- Holds the stem of a mower's front caster, which turns freely and drops 12 mm when the nose is lifted.
- Datum: swivel axis, z 0 on the tub's flat underside, z up (mm).
- Tub: a hole 21 across, narrowing to 20.5 at z 19. A ring, 35.7 inside radius, surrounds the base. Three 3.5 screws from below on 26 radius, at 0°, 120° and 240°.
- Stem: 7.95, in two flanged sintered bushes, 8 × 12 × 8 with a 16 × 2 flange. Lower flange on z −3, upper on z 19.
- Spring round the stem, 19 outside, bears upward at z −3; its seat is 20.8 across, at z −11.5.
- Load: at worst both drive wheels push the caster against a kerb, 163 N at z −65.
- Wet grass must stay off spring and stem.
- 120,000 a year, two on each mower.

The kerb sets the strength. 163 N acting 64 mm below the lower bush is 10.4 N m. With the bushes' middles 18 mm apart, the upper one is pushed sideways with 580 N. Glass-filled nylon carries this in a tube with about 2.6 mm of wall, and it moulds well at this volume.

Both bush seats are reamed in line after moulding, to 11.93 mm, since a stem that binds wouldn't drop. The tube's root is 20.4 mm across and centres the base in the tub's hole.

The flange is 66 mm across and 3 mm thick. It tips about its edge, so the most loaded screw sees roughly 150 N. A rim and ribs underneath stiffen it, and collars surround the screw heads.

A shroud with a 22 mm bore hangs to z −12, just past the spring's seat. With the mower on the ground, spring and stem are covered from grass.

CAD program (build123d, mm):

```python
"""Caster base. Here z 0 is the ground under the swivel; the brief's z 0, the tub's underside, lies at FLOOR_Z."""

import math
from build123d import *

DRAFT = 0.8  # degrees, on moulded walls
WALL = 3  # thickness of the flange
MIDDLE = (3.5, 2.8, 3.9, 7.2)
FLOOR_Z = 105
CASTER_BASE_D = 66
CASTER_SCREW_R = 26
CASTER_TUBE_TOP = 124
SHROUD = (22, 93)
BUSH_SEAT = 11.93
BUSH_CORED = 11.2
GUIDE_BUSH = (8, 12, 8, 16)


def slope(degrees=DRAFT):
    return math.tan(math.radians(degrees))


def polar(r, degrees, x=0, y=0):
    return x + r * math.cos(math.radians(degrees)), y + r * math.sin(math.radians(degrees))


def outline(corners, z=0, inset=0):
    """The edges of a polygon with rounded corners, moved inward by inset."""
    spots = [Vector(c[0], c[1], z) for c in corners]
    hand = math.copysign(1, sum(a.cross(b).Z for a, b in zip(spots, spots[1:] + spots[:1])))
    arcs = []
    for k, corner in enumerate(corners):
        a, b = (spots[k] - spots[k - 1]).normalized(), (spots[(k + 1) % len(spots)] - spots[k]).normalized()
        turn = math.atan2(a.cross(b).Z, a.dot(b))
        tip = spots[k] + Vector(0, 0, hand).cross(a + b) * (inset / (1 + a.dot(b)))
        r = max(corner[2] - inset * hand * math.copysign(1, turn), 0.3) if corner[2] else 0
        reach = r * math.tan(abs(turn) / 2)
        arcs.append((tip - a * reach, tip + (b - a).normalized() * (r / math.cos(turn / 2) - r) if r else None, tip + b * reach))
    edges = []
    for (start, middle, end), following in zip(arcs, arcs[1:] + arcs[:1]):
        if middle is not None:
            edges.append(Edge.make_three_point_arc(start, middle, end))
        edges.append(Edge.make_line(end, following[0]))
    return edges


def plan(corners, z=0, inset=0):
    return Face(Wire(outline(corners, z, inset)))


def prism(corners, z0, z1, draft=DRAFT, inset=0):
    """The outline at z0, drawn to z1 and narrowing on the way."""
    if not draft:
        return Solid.extrude(plan(corners, z0, inset), (0, 0, z1 - z0))
    return Solid.make_loft([Wire(outline(corners, z0, inset)), Wire(outline(corners, z1, inset + abs(z1 - z0) * slope(draft)))], ruled=True)


def rib(a, b, tip, root, thick=1.4):
    """A rib from a to b in plan, which thickens from its tip to its root."""
    side = Vector(a[1] - b[1], b[0] - a[0]).normalized() * (thick / 2)
    return prism([(p[0] + s * side.X, p[1] + s * side.Y, 0) for p, s in ((a, -1), (b, -1), (b, 1), (a, 1))], tip, root, -DRAFT)


def rim_round(x, y, tip, root, bore, thick=1.4):
    """A collar round a screw's head, which thickens from its tip to its root."""
    lean = abs(tip - root) * slope()
    return Pos(x, y) * turned([(bore / 2, tip), (bore / 2 + thick, tip), (bore / 2 + thick + lean, root), (bore / 2 - lean, root)])


def profile(points):
    """Half a section (radius, z), to be revolved; a third number rounds that corner."""
    if any(len(p) > 2 for p in points):
        return Plane.XZ * plan([(*p, 0)[:3] for p in points])
    return Face(Wire.make_polygon([(r, 0, z) for r, z in points]))


def turned(points):
    return Solid.revolve(profile(points), 360, Axis.Z)


def caster_screws(x=0, y=0):
    """Turned so that a straight driver passes the trailing arm"""
    return [polar(CASTER_SCREW_R, a, x, y) for a in (0, 120, 240)]


def bush_bore(z0, z1, cored):
    """Reamed through for two sintered bushes in line; cored: as it leaves the mould"""
    mouth, r = GUIDE_BUSH[1] / 2 + 0.3, (BUSH_CORED if cored else BUSH_SEAT) / 2
    return turned([(0, z0), (mouth, z0), (r, z0 + mouth - r), *[(r - 0.15, (z0 + z1) / 2)] * cored, (r, z1 - mouth + r), (mouth, z1), (0, z1)])


cored = False

low, top = FLOOR_Z - WALL, CASTER_TUBE_TOP
with BuildPart() as base:
    revolve(profile([(0, low), (CASTER_BASE_D / 2 - 0.6, low), (CASTER_BASE_D / 2, low + 0.6), (CASTER_BASE_D / 2, FLOOR_Z), (10.2, FLOOR_Z), (10.1, FLOOR_Z + 1.5), (8.9, FLOOR_Z + 3), (8.6, top), (0, top)]), Axis.Z)
    # Under the flange: a rim, ribs, collars round the screws, and the shroud that keeps grass from spring and stem
    add([rim_round(0, 0, low - 2, low + 1, CASTER_BASE_D - 5), rim_round(0, 0, SHROUD[1], low + 1, SHROUD[0], 1.6), *[rim_round(x, y, low - 2.5, low + 1, 7.6, 1.2) for x, y in caster_screws()],
         *[rib(polar(SHROUD[0] / 2 + 1, a), polar(CASTER_BASE_D / 2 - 2, a), low - 1.6, low + 1) for a in range(0, 360, 30) if a % 120]])
    add(bush_bore(low, top, cored), mode=Mode.SUBTRACT)
    with Locations(*caster_screws()):
        Cylinder(MIDDLE[2] / 2, 300, mode=Mode.SUBTRACT)

result = base.part
```
